This conductor takes 50 A from a breaker's trip coil to the outgoing wire. Datum, in mm: x from the pole's middle, y from the rail's middle, z from the back.
- The coil ends in a bare 2.8 mm copper leg at x 5.1, y 14.1. It runs along z down to 27.5 and is brazed on.
- The wire, up to 25 mm², is pressed against the tongue from behind at z 27.
- An M5 screw at y 32.3 bears on its front. At 2 N m it squeezes with about 2 kN.
- The screw lifts a steel cage round tongue and wire, 8.0 wide inside. The cage is slipped on over the outer end.
- The case's end wall, from y 37.9 outward, has a slot 6.4 wide below z 30 and 8.8 wide from there to z 31.8.
- A screwdriver's push must not drive the tongue inward.
- Indoors, −25 to +60 °C.
- 1,000,000 a year.

Copper strip, 1.2 mm thick, is trimmed and bent in one run, with inside bends of 1.2 mm, equal to the thickness. Tin plating keeps the clamping face from oxidising.

The main run is 7.4 mm wide, which leaves 0.3 mm on each side in the cage. Its section is 8.9 mm², so 50 A makes 5.6 A/mm².

At the inner end the strip turns up and widens to 12 mm. The coil's leg touches at x 5.1, and a strip of 7.4 mm would end at 3.7 and miss it.

The outer end also turns up, to form a lip in the end wall. Below z 30 the lip is necked to 6.2 mm to enter the narrow slot. Above, it keeps its 7.4 mm, so two ears rest on the case with 0.5 mm each and take the screwdriver's push. The ears are no wider than the tongue, so the cage still slips over them.

CAD program (OpenSCAD, mm):

```openscad
// Load tongue. The solid's origin lies at x 0, y 16.1, z 32 of the brief's datum; the axes run the same way.

$fn = 96;

eps = 0.01;
END = 39;
TONGUE_Z = 27.6;
TONGUE_W = 7.4;
COPPER_T = 1.2;
LIP = [38.6, 31.6];  // lip no wider than the tongue, so that the cage passes
NECK_W = 6.2;  // the lip's ears rest on the case and take the screwdriver's push
NECK_Y = 36.5;
EAR_Z = 30;
LOAD = [[16.1, 32], [16.1, TONGUE_Z], [LIP[0], TONGUE_Z], LIP];
WING_W = 12;
LOAD_WING = 4;

// Area between the two legs, grown by d from the centre line, with round lower corners
module trough(path, d, radius, top) {
    y0 = path[1][0] - d;
    y1 = path[2][0] + d;
    z0 = path[1][1] - d;
    hull() {
        for (y = [y0 + radius, y1 - radius])
            translate([y, z0 + radius]) circle(radius);
        translate([y0, z0 + radius]) square([y1 - y0, top - z0 - radius]);
    }
}

// Bent strip along a centre line, which starts at the origin
module strip(path, thickness, width, radius) {
    top = path[0][1];
    rotate([90, 0, 90])
        linear_extrude(width, center = true)
            translate(-path[0])
                difference() {
                    trough(path, thickness / 2, radius + thickness, top);
                    trough(path, -thickness / 2, radius, top + eps);
                    // the second leg ends lower
                    translate([path[3][0] - thickness, path[3][1]])
                        square([2 * thickness, top - path[3][1] + eps]);
                }
}

module both_ends() {
    for (s = [0, 1]) mirror([s, 0, 0]) children();
}

module lip_neck(path) {
    translate([0, -path[0][0], EAR_Z - path[0][1]])
        both_ends()
            translate([NECK_W / 2, NECK_Y, -5])
                cube([WING_W - NECK_W / 2, END + 1 - NECK_Y, 5]);
}

difference() {
    strip(LOAD, COPPER_T, WING_W, COPPER_T);
    both_ends()
        translate([TONGUE_W / 2, LOAD_WING, -10])
            cube([WING_W - TONGUE_W / 2, END - LOAD_WING, 10 + eps]);
    lip_neck(LOAD);
}
```
